The roof and side walls of a hood over a machine table, 750 mm wide. Measure from the middle of the table's top, rearwards positive. A front rim is welded on at -10 mm and a back frame at 338 mm. The hood is lowered over a finished bridge beam whose ends, with their screws, reach 364 mm to each side, from 80 to 165 mm in depth and 245 to 387 mm in height. Fitters must reach those ends later without lifting the hood. Inside each wall a steel hatch of 165 x 215 mm, 4 mm thick, closes the way in; it is held by four M4 screws, driven from outside into its own threads. A cable chain inside rises to 553 mm. The roof carries a lamp and a beacon, and the right wall a 0.7 kg hand pendant, on M3 screws at a height of 447 mm. Operators lean on the outside. We make 200 a year.

One strip of 2 mm DC01, about 1.9 m long and 348 mm wide, forms both walls and the roof, so no seam shows. It is laser-cut with all its holes; the feet are bent first, then the two shoulders are rolled to a 48 mm outside radius. The roof's inside is at 570 mm, 17 mm above the chain.

Each wall ends in a foot 23 mm wide, turned inwards for M5 screws into the table. Such a foot would catch the beam's ends on the way down, since they reach 364 mm. Between 74 and 172 mm the feet are therefore cut back to 366 mm.

An opening of 137 x 170 mm in each wall bares the beam's whole end plate. Two M3 clinch nuts hold the pendant's hook, as the sheet is too thin for threads. Outer edges are broken by 0.3 mm before powder coating.

CAD program (build123d, mm):

```python
"""Hood shell."""

import math
from functools import cache
from build123d import *

LEFT = (-1, 0, 0)
UP = (0, 0, 1)
DOWN = (0, 0, -1)


def both(size, about=0):
    return about - size, about + size


def grid(xs, ys, zs):
    """All points with these coordinates; each is one number or several."""
    xs, ys, zs = (v if isinstance(v, (tuple, list)) else [v] for v in (xs, ys, zs))
    return [(x, y, z) for x in xs for y in ys for z in zs]


def shifted(points, x=0, y=0, z=0):
    return [(p[0] + x, p[1] + y, p[2] + z) for p in points]


CLEARANCE = {3: 3.4, 4: 4.5, 5: 5.5, 6: 6.6, 8: 9}
CLINCH_HOLE = {3: 4.2, 4: 5.4}
SHEET = 2
BEND = 2
EDGE_BREAK = 0.3  # on cut edges that a hand meets
WIDTH, DEPTH = 750, 680
HOOD_H = 572
HOOD_R = 48
HOOD_FRONT = -12
RIM_W = 23
HOOD_BACK = DEPTH / 2 - SHEET
HOOD_SCREWS = grid(both(361), (40, 300), SHEET)
HATCH_OPENING = (78, 215), (225, 395)  # bares all screws of the beam's end plate
HATCH_SCREWS = [(160, 212), (160, 409), (227, 228), (227, 379)]
LAMP_Y = 24
LAMP_SCREWS = grid((-205, -185, -90, 0, 90, 185), LAMP_Y, HOOD_H)
BEACON_AT = (209, 280, HOOD_H)
BEACON_HOLES = grid(both(18), 0, 0)
PENDANT_Y = 47
HOOK_SCREWS = grid(WIDTH / 2, both(6, PENDANT_Y), 447)
HOOK_SPARE_HOLES = grid(WIDTH / 2, both(17, 31), 478) + [(WIDTH / 2, 31, 469)]
PLANES = {"x": (Plane.YZ, 1), "y": (Plane.XZ, -1), "z": (Plane.XY, 1)}
CUT = Mode.SUBTRACT
ON_END = (Align.CENTER, Align.CENTER, Align.MIN)


def facing(point, way):
    return Plane(origin=point, z_dir=way).location


def outline(plane, corners):
    """A sketch through corners (u, v) or (u, v, radius)."""
    if sum(a[0] * b[1] - a[1] * b[0] for a, b in zip(corners, [*corners[1:], corners[0]])) < 0:
        corners = corners[::-1]
    with BuildSketch(plane) as sketch:
        Polygon(*[c[:2] for c in corners], align=None)
        for radius in {c[2] for c in corners if len(c) > 2 and c[2]}:
            fillet([v for v in sketch.vertices() if any(c[2:] == (radius,) and math.dist(c[:2], (v.X, v.Y)) < 1e-6 for c in corners)], radius)
    return sketch.sketch


def prism(axis, span, corners, mode=Mode.ADD):
    """An outline extruded along an axis; its corners lie on the other two axes, in the order x, y, z."""
    plane, sign = PLANES[axis]
    extrude(outline(plane.offset(sign * span[0]), corners), amount=span[1] - span[0], dir=plane.z_dir * sign, mode=mode)


def oblong(us, vs, radius=0):
    return [(us[0], vs[0], radius), (us[1], vs[0], radius), (us[1], vs[1], radius), (us[0], vs[1], radius)]


def folded(face, t):
    """The section of a bent sheet, from the corners of one face; the metal lies to the left. A third number is a bend's inside radius."""
    near, far = [], []
    for k, corner in enumerate(face):
        ways = [(Vector(b[:2]) - Vector(a[:2])).normalized() for a, b in zip(face[max(k - 1, 0):], face[max(k - 1, 0) + 1:k + 2])]
        left = sum((Vector(-w.Y, w.X) for w in ways), Vector()) / (1 + ways[0].dot(ways[1]) if ways[1:] else 1)
        inside = corner[2] if len(corner) > 2 else min(BEND, t)
        radii = (0, 0) if not ways[1:] else (inside + t, inside) if ways[0].cross(ways[1]).Z > 0 else (inside, inside + t)
        near.append((*corner[:2], radii[0]))
        far.append((corner[0] + left.X * t, corner[1] + left.Y * t, radii[1]))
    return near + far[::-1]


def break_edges(sheet, way):
    """Chamfers the cut edges of a sheet's face that looks that way, and of the bends and flanges that carry that face on."""
    skin = [max(sheet.faces().filter_by(GeomType.PLANE), key=lambda f: f.area * f.normal_at().dot(Vector(way)))]
    for face in skin:
        skin += [f for f in sheet.faces() if f not in skin and any(e in face.edges() and f.normal_at(e @ 0.5).dot(face.normal_at(e @ 0.5)) > 0.99 for e in f.edges())]
    edges = [e for face in skin for e in face.edges()]
    chamfer([e for e in edges if edges.count(e) == 1], EDGE_BREAK)


def pegs(d, points, way, length, mode=Mode.ADD):
    with Locations(*[facing(p, way) for p in points]):
        Cylinder(d / 2, length, align=ON_END, mode=mode)


def drill(d, points, way, depth):
    pegs(d, points, way, depth, CUT)


def clear(m, points, way, depth):
    drill(CLEARANCE[m], points, way, depth)


def clinch(m, points, way):
    drill(CLINCH_HOLE[m], points, way, SHEET)


@cache
def make_hood_shell():
    x, inside = WIDTH / 2, HOOD_R - SHEET
    with BuildPart() as shell:
        prism("y", (HOOD_FRONT + SHEET, HOOD_BACK), folded([(x - RIM_W, 0), (x, 0), (x, HOOD_H, inside), (-x, HOOD_H, inside), (-x, 0), (RIM_W - x, 0)], SHEET))
        prism("x", both(x), oblong(*HATCH_OPENING, 5), CUT)
        prism("z", (0, SHEET), oblong(both(x - 9), (74, 172), 3), CUT)  # the feet pass the beam's ends
        break_edges(shell, UP)
        clear(4, [(x, y, z) for y, z in HATCH_SCREWS], LEFT, WIDTH)
        clear(5, HOOD_SCREWS, DOWN, SHEET)
        clear(4, LAMP_SCREWS + shifted(BEACON_HOLES, *BEACON_AT), DOWN, SHEET)
        drill(12, [BEACON_AT], DOWN, SHEET)
        clinch(3, HOOK_SCREWS, LEFT)
        drill(2.4, HOOK_SPARE_HOLES, LEFT, SHEET)
    return shell.part


result = make_hood_shell()
```
